Cleaners open the two water tanks of our scrubbing robot every day, with wet gloves on. We need one closure that fits both.

Take the neck's rim as datum. The neck is 150 mm outside with a 139.6 mm mouth. Two opposite lugs on it reach out to 156 mm across; their undersides are 10 mm below the rim, with seats 27 mm long, a ramp, a 0.5 mm catch and an end stop. An eighth of a turn should close it. A foam ring, 158 × 136 mm and 5 mm thick, seals on the rim and should be squeezed to 3.5 mm.

The blower can draw 15 kPa on the dirty tank. Cleaning agents are in both. The deck is 26 mm below the rim, and the lid's ribs are 44 mm above it. With the lid shut, one of its stays slopes over each cap, 49 mm outboard of the neck's centre: its underside is 24 mm above the rim beside the centre, and 11 mm at the cap's front edge. The two necks stand 210 mm apart. That makes 4,000 a year.

PP suits it: it stands cleaning agents, and it gives enough to ride over the catch. At 4,000 a year it is injection moulded.

Two inside lugs, 26 mm wide, hook under the neck's lugs. They would normally need moving cores. Instead, two windows in the roof let the mould reach their upper faces from above. The windows lie outside the neck's 75 mm radius, so the seal on the rim stays whole.

The roof's underside stands 3.5 mm over the rim, which sets the squeeze on the foam. The skirt's 157 mm bore grips the 158 mm ring, so the ring stays in the cap when it comes off.

Suction presses on the roof with 0.015 × π × 75² = 265 N. A flat 2.5 mm roof this wide would sag, so two crossed ribs, 150 mm long and 14 mm high, stiffen it. They are also the grip for a gloved hand. The top ends 20 mm over the rim, well under the lid's ribs but only 4 mm under its stays. That holds with the cap turned home: on a cap left unturned, the ribs stand in the stay's way and the lid does not shut.

The model, in build123d:

```python
"""Tank cap. An eighth of a turn draws it down on its gasket; z = 0 at the neck's rim."""

import math
from build123d import *

NECK_R = 75
ADD, CUT, KEEP = Mode.ADD, Mode.SUBTRACT, Mode.INTERSECT
AXES = {"X": Vector(1, 0, 0), "Y": Vector(0, 1, 0), "Z": Vector(0, 0, 1)}


def across(axis, at):
    """The sketch plane across an axis: its coordinates are (y, z), (x, z) or (x, y)."""
    return {"X": Plane.YZ.offset(at), "Y": Plane.XZ.offset(-at), "Z": Plane.XY.offset(at)}[axis]


def outline(corners):
    """A polygon; a third number rounds that corner."""
    with BuildSketch() as sketch:
        Polygon(*[c[:2] for c in corners], align=None)
        for u, v, radius in (c for c in corners if len(c) > 2):
            fillet(sketch.vertices().sort_by_distance((u, v, 0))[0], radius)
    return sketch.sketch


def oblong(w, h, r, points=((0, 0),)):
    """Rounded rectangles, or slots where the radius is half the width."""
    with BuildSketch() as sketch:
        with Locations(*points):
            if 2 * r < min(w, h) - 0.01:
                RectangleRounded(w, h, r)
            else:
                SlotOverall(max(w, h), min(w, h), rotation=90 * (h > w))
    return sketch.sketch


def prism(axis, sketch, start, end, mode=ADD):
    extrude(across(axis, start) * sketch, amount=end - start, dir=AXES[axis], mode=mode)


def pad(axis, size, start, end, points=((0, 0),), draft=0, mode=ADD):
    """Rounded rectangles (width, height, radius) that narrow from start to end by the draft."""
    w, h, r = size
    less = abs(end - start) * math.tan(math.radians(draft))
    if not draft:
        return prism(axis, oblong(w, h, r, points), start, end, mode)
    for p in points:
        loft([across(axis, start) * oblong(w, h, r, [p]), across(axis, end) * oblong(w - 2 * less, h - 2 * less, max(r - less, 0.5), [p])], ruled=True, mode=mode)


def turned(profile, mode=ADD):
    """A profile of (radius, z) revolved about z."""
    revolve(Plane.XZ * outline(profile), Axis.Z, mode=mode)


LUG_R = NECK_R + 3
LUG_Z = -10
LUG_HALF = 13
CAP_ROOF, CAP_RIM, CAP_GRIP = 3.5, -17, 20


def cap_sectors(profile, half, flare=0):
    """Two opposite stretches of a ring."""
    with BuildPart() as part:
        turned(profile)
        prism("X", outline([(-half, CAP_RIM), (half, CAP_RIM), (half + flare, CAP_GRIP), (-half - flare, CAP_GRIP)]), -2 * LUG_R, 2 * LUG_R, KEEP)
    return part.part


def cap_windows():
    """The mould forms the lugs through these, outside the neck's rim."""
    return cap_sectors([(NECK_R + 0.4, LUG_Z), (LUG_R + 0.8, LUG_Z), (LUG_R + 1, CAP_ROOF + 4), (NECK_R + 0.1, CAP_ROOF + 4)], LUG_HALF, 2.5)


r = LUG_R + 0.5
with BuildPart() as part:
    turned([(0, CAP_ROOF), (r, CAP_ROOF), (r + 0.3, CAP_RIM), (r + 3, CAP_RIM), (r + 2.7, CAP_ROOF + 2.5, 1.5), (0, CAP_ROOF + 2.5)])
    add(cap_sectors([(NECK_R + 0.6, LUG_Z), (r + 1, LUG_Z), (r + 1, LUG_Z - 5), (NECK_R + 0.7, LUG_Z - 2)], LUG_HALF))
    add(cap_windows(), mode=CUT)
    for size in ((2 * NECK_R, 2.2, 1), (2.2, 2 * NECK_R, 1)):  # grips, and ribs against the suction
        pad("Z", size, CAP_ROOF + 2, CAP_GRIP, draft=1)

result = part.part
```
